The body of a warehouse robot needs a top cover that fills the gap between its side shells and its lifting deck. Heights count from the shells' top face, where the outline is 450 x 668 mm with 109 mm corner radii and leans in by 3 degrees. Eight posts with M5 threads, at (±187, ±182) and (±158, ±300) from the middle, end in supports 25 mm up; their screws pass through 7 mm sleeves. A locating rib 4 mm high follows the shells' edge, 3.8 mm inside the outline. A folded bellows of 350 x 568 mm must rise freely through the middle, and the lowered deck, 396 x 620 mm, ends 31 mm up. The cover is seen, touched and removed for service, in 500 robots a year.

This is one large, shallow, visible piece in 500 copies, which suits vacuum forming: a single-sided mould, with the openings routed afterwards. I use 3 mm ABS.

Its underside rests on the supports at 25 mm, so its top is at 28 and stays 3 mm below the lowered deck. The sides continue the shells' 3 degree lean, which also releases the piece from the mould. A 13 mm radius round the top edge helps the sheet to draw evenly and is kind to hands. The skirt starts 0.5 mm above the shells and fits outside their rib with about 0.8 mm to spare.

The opening is 356 x 574 mm. That gives the bellows 3 mm all round, while the deck still covers the edge by 20 mm or more.

The screw holes are 8.5 mm for 7 mm sleeves. ABS grows by about 0.7 mm over 300 mm in 30 degrees, and this play lets it.

CAD program (build123d, mm):

```python
"""Top surround. z counts from the floor; the shells' top face lies at z = 260."""

import math
from typing import NamedTuple
from build123d import *

DOWN = (0, 0, -1)
SIDES = (1, -1)  # right, left
CORNER_X, CORNER_Y = 116, 225
SHELL_R, SHELL_FOOT, LEAN, WALL = 120, 51, 3, 3
SHELL_HEAD = 260
SURROUND_TOP, SURROUND_EDGE, SURROUND_T = 288, 13, 3
OPENING_R = 62  # in the surround
LIMITER_D = 7  # steel sleeves take the clamping force off the plastic covers
POSTS = [(s * x, -y) for x, y in ((187, 182), (158, 300)) for s in SIDES]  # of one half
TAN_LEAN = math.tan(math.radians(LEAN))


def shell_r(z):
    """Corner radius of the outer skin at a height."""
    return SHELL_R - (z - SHELL_FOOT) * TAN_LEAN


def both_ends(points):
    """Points of the rear half, and the same turned round to the front."""
    return [*points, *((-x, -y) for x, y in points)]


PITCH = {3: 0.5, 4: 0.7, 5: 0.8, 6: 1.0, 8: 1.25, 10: 1.5}
POINT = 0.3  # height of a drill's point, in diameters


class Drilling(NamedTuple):
    """A hole: its mouth, its direction and how it is finished (drill, tap or ream)."""

    at: tuple
    along: tuple
    d: float
    depth: float
    finish: str = "drill"
    through: bool = False
    sink: float = 0  # diameter of a 90 degree countersink
    bore: tuple = (0, 0)  # diameter and depth of a counterbore

    @property
    def pilot(self):
        return round({"tap": self.d - PITCH.get(self.d, 0), "ream": round(self.d, 1) - 0.25}.get(self.finish, self.d), 2)

    @property
    def pilot_depth(self):
        return self.depth + (0 if self.through else {"tap": 3 * PITCH.get(self.d, 0), "ream": 0.5}.get(self.finish, 0))


def turned(*profile):
    """A solid of revolution about z from (radius, z) corners."""
    with BuildPart() as part:
        with BuildSketch(Plane.XZ):
            Polygon(*dict.fromkeys(profile), align=None)
        revolve(axis=Axis.Z)
    return part.part


def drills(holes):
    """The rooms that these holes take."""
    rooms = []
    for h in holes:
        r, (bore_d, bore_depth) = h.d / 2, h.bore
        wide = bore_d / 2 or r
        mouth = [(h.sink / 2, 0), (wide, h.sink / 2 - wide)] if h.sink else [(wide, 0)]
        mouth += [(wide, bore_depth), (r, bore_depth)] if bore_d else []
        end = [(0, h.depth)] if h.through else [(h.pilot / 2, h.depth), (h.pilot / 2, h.pilot_depth), (0, h.pilot_depth + POINT * h.pilot)]
        rooms.append(Plane(h.at, z_dir=h.along) * turned((0, 0), *mouth, (r, h.depth), *end))
    return rooms


def outline(r):
    with BuildSketch() as plan:
        RectangleRounded(2 * (CORNER_X + r), 2 * (CORNER_Y + r), r)
    return plan.sketch


def tub(r, z0, z1, draft=LEAN):
    """The body's outline of radius r at z0, drawn up to z1."""
    with BuildPart() as part:
        extrude(Plane.XY.offset(z0) * outline(r), amount=z1 - z0, taper=draft)
    return part.part


def cove(r, z0, z1, radius=WALL / 2):
    """The same with its upper edge rounded."""
    with BuildPart() as part:
        add(tub(r, z0, z1))
        fillet(part.faces().sort_by(Axis.Z)[-1].edges(), radius)
    return part.part


def crown(inset):
    """The surround's outside, or with an inset its inside."""
    foot = SHELL_HEAD + 0.5
    return cove(shell_r(foot) - inset, foot, SURROUND_TOP - inset, SURROUND_EDGE - inset)


SURROUND_HOLES = [Drilling((x, y, SURROUND_TOP), DOWN, LIMITER_D + 1.5, SURROUND_T, through=True) for x, y in both_ends(POSTS)]

with BuildPart() as part:
    add(crown(0))
    add(crown(SURROUND_T), mode=Mode.SUBTRACT)
    with BuildSketch(Plane.XY.offset(SURROUND_TOP)):
        add(outline(OPENING_R))
    extrude(amount=-SURROUND_T, mode=Mode.SUBTRACT)
    add(drills(SURROUND_HOLES), mode=Mode.SUBTRACT)

result = part.part
```
